Each rotor arm of a drone is a 25 mm tube with a 1 mm wall, gripped at two places between a lower and an upper plate. We need the upper half of one grip.

Datum: the tube's axis.
- The lower half ends 0.1 mm below the axis.
- Two M4 bolts, tightened to 1.5 N m, come up through it, 17.5 mm to each side, and reach 10 mm above the axis.
- The upper plate rests on this part 18 mm above the axis. M4 screws come down through it on the same two lines, to 12 mm above the axis.
- The upper plate must come off while the arm stays clamped.
- At peak thrust the tube pushes up with 780 N.
- Along the tube there are 8 mm to each side of the bolt line.
- Needed: 800 a year.

Both sets of screws share two lines, so I tap each hole M4 right through. The clamp bolts get 9.9 mm of thread from below and the plate's screws 6 mm from above, with 2 mm between their tips. Taking off the plate then leaves the clamp tight.

The block is milled from 6061-T6, 46 mm wide and 12 mm along the tube. Over the tube 5.5 mm of metal remains. The halves never meet, so the bolts' whole pull bends it: 1.5 / (0.2 x 0.004), about 1,875 N each, to which the thrust adds at most 390 N. The thin tube gives until it lies against the bore all round, and its walls carry the force across the gap 12 mm from the middle, 5.5 mm inside each bolt. The metal over the tube then sees at most 2,265 x 5.5 / 60 mm³, about 208 MPa, under the alloy's 275 MPa. At 2 N m it would be 265 MPa, so the bolts are tightened with a torque wrench.

The half bore is cut for 25.02 mm, and the lower face stops 0.1 mm short of the axis, so the bolts squeeze the tube before the halves can meet. The bore's edges are eased by 0.5 mm, or they would bite into a thin tube.

The model, in FreeCAD:

```python
"""Clamp cap. Tapped M4 right through, for the clamp bolts below and the deck screws above: the deck comes off and the arms stay clamped."""

import math

import FreeCAD as App
import Part
from FreeCAD import Vector

EDGE = 0.5  # lead-in chamfers
CLAMP_W, CLAMP_T, CLAMP_H, CLAMP_BOLT_Y = 46, 12, 18, 17.5
CLAMP_GAP = 0.1  # each half stops this short of the tube's axis, so that the bolts squeeze; they take 1.5 N m
ARM_D = 25
ARM_BORE = ARM_D + 0.02


def clamp_outline():
    r, w, z = ARM_BORE / 2, CLAMP_W / 2, -CLAMP_T / 2
    corner = math.asin(CLAMP_GAP / r)
    lip = r * math.cos(corner) + EDGE
    angle = corner + EDGE / r
    x, y = r * math.cos(angle), r * math.sin(angle)
    right = [
        (x, y),
        (lip, CLAMP_GAP),
        (w - EDGE, CLAMP_GAP),
        (w, CLAMP_GAP + EDGE),
        (w, CLAMP_H - EDGE),
        (w - EDGE, CLAMP_H),
    ]
    left = [(-px, py) for px, py in reversed(right)]
    points = [Vector(px, py, z) for px, py in right + left]
    bore = Part.Arc(points[-1], Vector(0, r, z), points[0]).toShape()
    return Part.Face(Part.Wire(Part.makePolygon(points).Edges + [bore]))


def clamp_half(bolt_hole):
    """The tube runs along z and the bolts along y; the bore's edges are eased, so that they don't bite into the tube."""
    clamp = clamp_outline().extrude(Vector(0, 0, CLAMP_T))
    r = ARM_BORE / 2
    clamp = clamp.cut(Part.makeCone(r, r + EDGE, EDGE, Vector(0, 0, CLAMP_T / 2 - EDGE)))
    clamp = clamp.cut(Part.makeCone(r + EDGE, r, EDGE, Vector(0, 0, -CLAMP_T / 2)))
    for x in (-CLAMP_BOLT_Y, CLAMP_BOLT_Y):
        clamp = clamp.cut(Part.makeCylinder(bolt_hole / 2, CLAMP_H, Vector(x, 0, 0), Vector(0, 1, 0)))
    return clamp


result = clamp_half(4)
Part.show(result)
```
